This part carries the work table of a wire bonder and links it to the hand's mouse rod. It glides 7 mm any way. Datum: its underside, on the table's axis; x toward the operator, y to the right.

- Three fixed balls carry it at (75, 75), (-75, 75) and (0, -128), through hardened discs 25 x 3 mm whose faces lie 1 mm below the underside.
- On top stands an 88 mm pedestal with M5 threads at x ±32.5.
- The 6 mm rod passes at (4, 222) and tilts 32.5° any way. Its ball socket, 16 mm across and 5 mm high, is centred 2 mm up.
- Guide blocks underneath have M4 threads at (27, 48), (-3, 78), (-27, -48) and (3, -78).
- A 4 mm stop pin points down at (17, 15.5).

The table bears 20 N, and the rod pushes with 2 N. Ribs lie 3 mm below the underside, the cover 18 mm above it. Yearly need: 300.

Everything here lies in one plane, so the body is a single 7.94 mm plate of 6061, laser-cut and anodised. The seats of discs and socket are milled in one set-up, which keeps the three glide faces level.

The balls share a centred load almost evenly: 20 N x 75/203 = 7.4 N on the left one and 6.3 N on each of the others. The disc seats are 2 mm deep, so the 3 mm discs stand out by 1 mm.

An arm reaches out to the rod and narrows from 68 to 36 mm. The socket is bonded from below into a bore 4.5 mm deep, against a lip with a 14 mm opening. Above the lip the hole widens to 20 mm. At the top face the tilted rod reaches 5.94 x tan 32.5° + 3/cos 32.5° = 7.3 mm from the axis, and a 14 mm hole would stop it.

The pedestal's screws are countersunk into the underside.

CAD program (CadQuery, mm):

```python
"""Manipulator body."""

import cadquery as cq

SIDES = (-1, 1)

CLEAR = {2: 2.4, 3: 3.4, 4: 4.5, 5: 5.5, 6: 6.6, 8: 9}
PRESS, BONDED = 0.02, 0.03  # a dowel's hole is reamed under size, a seat for retaining compound over size
BODY_Z, BODY_T, ROD_RELIEF = 55, 7.94, (20, 2.5)
GUIDE_AT = 62
GUIDE_TAPS = [(s * y, s * (GUIDE_AT + x)) for s in SIDES for x, y in ((-14, 27), (16, -3))]
Y_STOP = (17, 15.5)
BALL_PADS = [(75, 75), (-75, 75), (0, -128)]
DISC_SEAT = (25.1, 2)
MOUSE_X, MOUSE_Y = 4, 222
BODY_BALL_Z = 57
SWIVEL_D = 16
SWIVEL_W = 5
SWIVEL_LIP, BODY_SEAT = 14, BODY_BALL_Z - BODY_Z + SWIVEL_W / 2
PEDESTAL_BOLTS = [(s * 32.5, 0) for s in SIDES]

# (x, y, corner radius)
OUTLINE = [
    (-30, -148, 15), (30, -148, 15), (50, -20, 60), (93, 55, 20), (93, 93, 15), (MOUSE_X + 34, 110, 15),
    (MOUSE_X + 18, MOUSE_Y + 18, 15), (MOUSE_X - 18, MOUSE_Y + 18, 15), (MOUSE_X - 34, 110, 15),
    (-93, 93, 15), (-93, 55, 20), (-50, -20, 60),
]

body = cq.Workplane("XY").polyline([c[:2] for c in OUTLINE]).close().extrude(BODY_T)
for x, y, r in OUTLINE:
    body = body.edges(cq.selectors.NearestToPointSelector((x, y, BODY_T / 2))).fillet(r)

body = body.pushPoints(BALL_PADS).circle(DISC_SEAT[0] / 2).cutBlind(DISC_SEAT[1])

# Swivel seat with a lead-in, its lip, and the rod's relief above
seat_r = (SWIVEL_D + BONDED) / 2
swivel_bore = (
    cq.Workplane("XZ", origin=(MOUSE_X, MOUSE_Y, 0))
    .polyline([
        (0, 0),
        (seat_r + 0.3, 0),
        (seat_r, 0.3),
        (seat_r, BODY_SEAT),
        (SWIVEL_LIP / 2, BODY_SEAT),
        (SWIVEL_LIP / 2, BODY_T - ROD_RELIEF[1]),
        (ROD_RELIEF[0] / 2, BODY_T - ROD_RELIEF[1]),
        (ROD_RELIEF[0] / 2, BODY_T),
        (0, BODY_T),
    ])
    .close()
    .revolve(360, (0, 0, 0), (0, 1, 0))
)
body = body.cut(swivel_bore)

body = body.pushPoints([Y_STOP]).circle((4 - PRESS) / 2).cutBlind(BODY_T)
body = body.pushPoints(GUIDE_TAPS).circle(CLEAR[4] / 2).cutBlind(BODY_T)
body = (
    body.faces("<Z").workplane(origin=(0, 0, 0))
    .pushPoints(PEDESTAL_BOLTS)
    .cskHole(CLEAR[5], 2.24 * 5, 90)
)

result = body
```
